- Keeps two upright supports under a patient table parallel, so that they can't lean over sideways.
- The supports are 35 mm thick aluminium plates, 68 mm high where the part stands. Their inner faces are 230 mm apart.
- Datum: midway between them, at half their height.
- Two M10 × 55 screws come through each support, 16 mm above and below the datum.
- Flat plates lie 34 mm above and below the datum. The part must not hold the supports off them.
- Worst load: 216 kg of patient and table, tilted by 22°, push sideways with about 800 N at the supports' top.
- Indoors, wiped clean. One per table, 20 a year.

A sideways push of 800 N at the top of a 68 mm support makes 800 × 0.068 = 54 N·m. Taken by the two screws, 32 mm apart, that is 1.7 kN, which is little for M10.

The best brace is therefore a plain bar with square ends. It is 230 mm long, so it sets the distance between the supports as well as bracing them. At 65 mm high it uses nearly all of their height and still leaves 1.5 mm to the plates above and below, so those bear on the supports alone.

With 25 mm of thickness there is 7.5 mm of metal on each side of an M10 thread. The threads go 24 mm deep, more than two diameters, and the 55 mm screws reach 20 mm into them.

It is sawn from flat bar of 6061, a little too long, and its two ends are milled square, 230 ± 0.1 mm apart. A sawn end can be 0.3 mm out of square over the 65 mm. The screws would pull a support against it, and lift one edge of its 35 mm foot by 0.3 × 35 / 65 = 0.16 mm. Both ends are then tapped in a jig, and the other faces stay as bought.

The part in FreeCAD (millimetres):

```python
"""Cross web. The origin is the datum; x runs from support to support, y up and z along the table."""

import math
import FreeCAD as App
import Part
from FreeCAD import Vector

PITCH = {3: 0.5, 4: 0.7, 5: 0.8, 6: 1, 8: 1.25, 10: 1.5, 12: 1.75, 14: 2, 16: 2, 20: 2.5, 24: 3}
CHEEK_X = 132.5
CHEEK_T = 35
CROSS_H = 65
CROSS_T = 25
CROSS_SCREWS = 32


def row(pitch, n):
    return [pitch * (k - (n - 1) / 2) for k in range(n)]


def tap(shape, places, d, depth):
    """A blind thread; the tap drill goes three pitches deeper."""
    pitch = PITCH[d]
    core, floor = (d - pitch) / 2, depth + 3 * pitch
    holes = []
    for mouth, outward in places:
        inward = outward * -1
        thread = Part.makeCylinder(d / 2, depth, mouth, inward)
        drill = Part.makeCylinder(core, floor - depth, mouth + inward * depth, inward)
        tip = Part.makeCone(core, 0, core * math.tan(math.radians(20)), mouth + inward * floor, inward)
        holes.append(thread.multiFuse([drill, tip]))
    return shape.cut(holes)


CROSS_HALF = CHEEK_X - CHEEK_T / 2
CROSS_THREADS = [(Vector(way * CROSS_HALF, y, 0), Vector(way, 0, 0)) for way in (-1, 1) for y in row(CROSS_SCREWS, 2)]


def make_cross_web():
    web = Part.makeBox(2 * CROSS_HALF, CROSS_H, CROSS_T, Vector(-CROSS_HALF, -CROSS_H / 2, -CROSS_T / 2))
    return tap(web, CROSS_THREADS, 10, 24)


result = make_cross_web()
Part.show(result)
```
